We need the insulating body of a 36 kV sand-filled fuse link, 20,000 a year. It joins two metal end caps and holds the pressure when the link breaks 31.5 kA, which a type test will prove.

Measure from either end face of the body; the caps' shoulders bear on these faces, 535 mm apart. Each cap's collar has a 54 mm bore. Its 1 mm rim will be rolled inwards at 60° to the axis: the rim's inner face starts at 52 mm diameter, 16.0 mm from the end, and reaches 50 mm diameter at 16.6 mm. The metal ends at 17.4 mm. Sealant goes under the collar and beyond the rim.

A winding 39.8 mm across its widest corners must slide through. The surface reaches about 105 °C. Creepage between the rims: at least 430 mm. Mass: at most 1.3 kg. Our kiln strays by 3% in size.

Years at 105 °C beside an arc rule out resin, so the tube is porcelain, extruded as a plain pipe and glazed. The rims leave 535 − 2 × 17.4 = 500 mm between them, so a smooth surface gives the creepage without sheds.

The bore is 41 mm, which passes the 39.8 mm winding. The outside is 53 mm: 886 mm² × 535 mm × 2.4 g/cm³ = 1.14 kg.

A 3% error on 535 mm is 16 mm, so the pipe is fired overlong and everything that meets a cap is ground afterwards. Each end gets a 52 mm seat, which leaves 1 mm a side for sealant, and a groove with a 49 mm floor. The groove's outer flank slopes at 60° to the axis and starts at 16.0 mm, so the rim lies flat on it. The groove runs on to 19.5 mm to take sealant past the rim. Below it, 4 mm of wall remains, but only 3.4 mm in a pipe fired 3% large, whose bore is 42.2 mm; the type test must include such pipes. Pipes over 1.9% small lack a full seat and are scrapped.

CAD program (FreeCAD, mm):

```python
"""Body tube, with one end face at z = 0. RIM_AT, GROOVE_END and rim_depth count from the end face of the whole link, TUBE_AT further out."""

import FreeCAD as App
import Part
from FreeCAD import Vector
from math import radians, sin, tan

BODY_L = 537
BARREL_L = 33
COLLAR_D = 56
LENGTH = BODY_L + 2 * BARREL_L
CAP_T = 1
RIM_AT = BARREL_L + 17
RIM_ANGLE = 60
TUBE_D = 53
GROOVE_END = BARREL_L + 20.5
TUBE_BORE, TUBE_CHAMFER, BORE_CHAMFER = 41, 1, 0.4
SEAT_D, GROOVE_D, GROOVE_R = 52, 49, 0.5  # seats and grooves are ground from the finished ends
TUBE_AT = BARREL_L + CAP_T
TUBE_L = LENGTH - 2 * TUBE_AT


def rim_depth(d):
    """Depth of the rolled rim's outer face at diameter d."""
    return RIM_AT + (COLLAR_D - d) / 2 / tan(radians(RIM_ANGLE))


def tube_end():
    """(r, z) of the ground seat and groove. The rolled rim lies on the groove's outer flank."""
    floor, seat, outer = GROOVE_D / 2, SEAT_D / 2, TUBE_D / 2
    flank = CAP_T / sin(radians(RIM_ANGLE)) + TUBE_AT
    groove_end = GROOVE_END - TUBE_AT
    return [(seat - TUBE_CHAMFER, 0), (seat, TUBE_CHAMFER), (seat, rim_depth(SEAT_D) - flank), (floor, rim_depth(GROOVE_D) - flank),
            (floor, groove_end - (outer - floor) / tan(radians(RIM_ANGLE))), (outer, groove_end)]


bore = TUBE_BORE / 2
end = [(bore, BORE_CHAMFER), (bore + BORE_CHAMFER, 0), *tube_end()]
profile = end + [(r, TUBE_L - z) for r, z in reversed(end)]
points = [Vector(r, 0, z) for r, z in profile]
face = Part.Face(Part.makePolygon(points + points[:1]))
tube = face.revolve(Vector(0, 0, 0), Vector(0, 0, 1), 360)

groove_edges = [e for e in tube.Edges
                if isinstance(e.Curve, Part.Circle) and abs(e.Curve.Radius - GROOVE_D / 2) < 0.01]
result = tube.makeFillet(GROOVE_R, groove_edges)
Part.show(result)
```
